A servo turns the base of a small robot arm. It hangs under a plate, which is the part wanted here. The datum is the output axis, with z = 0 on the servo's top face.

- Servo: 24.7 mm wide, reaching to x = 35. M2 threads, 4.5 mm deep, at x 8 and 29, y ±10. Its output disc is 19.6 mm across and stands up to z = 3.5.
- Four posts from below end at z = 0, at x ±20, y ±19, with M3 threads.
- The arm's bearing plate lies on top and shares the post screws. It takes the arm's weight and tilt. It ends at x = 25, and a 34 mm bore round the axis leaves room under the bearing up to z = 4.2.
- The turning hub, 21.2 mm across, reaches down to z = 2.1.
- Servo torque: 2.7 N m at stall.
- The servo must come away without pulling the bearing out of its seat.
- Four a year.

Between the posts, this plate carries only the servo and its reaction. Leaving the bearing to the plate above is what lets the servo come out without it. This plate comes away with the servo, as two of the M2 heads lie under the bearing.

The hub sets the thickness: it turns 2.1 mm above the servo, so 1.9 mm sheet leaves 0.2 mm. The load would allow less. At stall the four M2 screws stand 14.5 mm from their common centre and carry 2.7 / (4 x 0.0145) = 47 N each. The posts take about 25 N each.

The blank is a 50 x 48 mm rectangle round the posts, with a tapered tongue out to x = 35 that backs the servo's far end. A 20.6 mm hole gives the output disc 0.5 mm all round. The other holes are plain clearance for M2 and M3. M2 pan heads, 4 mm across and 1.6 mm high, end at z = 3.5: the front two stay 0.7 mm under the bearing and 0.2 mm outside the hub, and the rear two stand beyond the bearing plate's end.

It is flat, so 5052 sheet is laser-cut, tumbled to take off the edges, and painted.

The part in build123d (millimetres):

```python
"""Servo plate."""

from build123d import *

PLATE = 1.9
CLEAR2 = 2.4
CLEAR3 = 3.4
SERVO_TAIL = 35
HORN_D = 19.6
SERVO_HOLES = [(x, y) for x in (-8, -29) for y in (-10, 10)]
BASE_POSTS = [(x, y) for x in (-20, 20) for y in (-19, 19)]
CUT = Mode.SUBTRACT
FROM_BASE = (Align.CENTER, Align.CENTER, Align.MIN)


def on(axis, u, v, w):
    return {"x": (w, u, v), "y": (u, w, v), "z": (u, v, w)}[axis]


def bosses(axis, d, spots, low, high, mode=Mode.ADD):
    """Cylinders along an axis; spots are in the two other coordinates."""
    with Locations(*(Plane(origin=on(axis, u, v, min(low, high)), z_dir=on(axis, 0, 0, 1)) for u, v in spots)):
        Cylinder(d / 2, abs(high - low), align=FROM_BASE, mode=mode)


def holes(axis, d, spots, low, high):
    bosses(axis, d, spots, low, high, CUT)


def slab(axis, face, low, high, mode=Mode.ADD):
    plane = {"x": Plane.YZ.offset(low), "y": Plane.XZ.offset(-low), "z": Plane.XY.offset(low)}[axis]
    extrude(plane * face, amount=abs(high - low), dir=on(axis, 0, 0, high - low), mode=mode)


def outline(corners, r=0):
    """A face through (u, v) corners, rounded by r or by a third number."""
    face = Face(Wire.make_polygon([c[:2] for c in corners]))
    for corner in corners:
        if radius := corner[2] if len(corner) > 2 else r:
            face = face.fillet_2d(radius, [face.vertices().sort_by_distance(corner[:2])[0]])
    return face


def mirrored(half):
    """Corners of an outline that is symmetric about v = 0."""
    return half + [(u, -v, *r) for u, v, *r in reversed(half) if v]


def bored(steps):
    for d, low, high in steps:
        holes("z", d, ORIGIN, low, high)


ORIGIN = [(0, 0)]
BASE_SERVO_HOLES = [(-x, y) for x, y in SERVO_HOLES]

with BuildPart() as plate:
    slab("z", outline(mirrored([(-25, 24, 4), (25, 24, 4), (SERVO_TAIL, 13, 3)])), 0, PLATE)
    bored([(HORN_D + 1, 0, PLATE)])
    holes("z", CLEAR2, BASE_SERVO_HOLES, 0, PLATE)
    holes("z", CLEAR3, BASE_POSTS, 0, PLATE)

result = plate.part
```
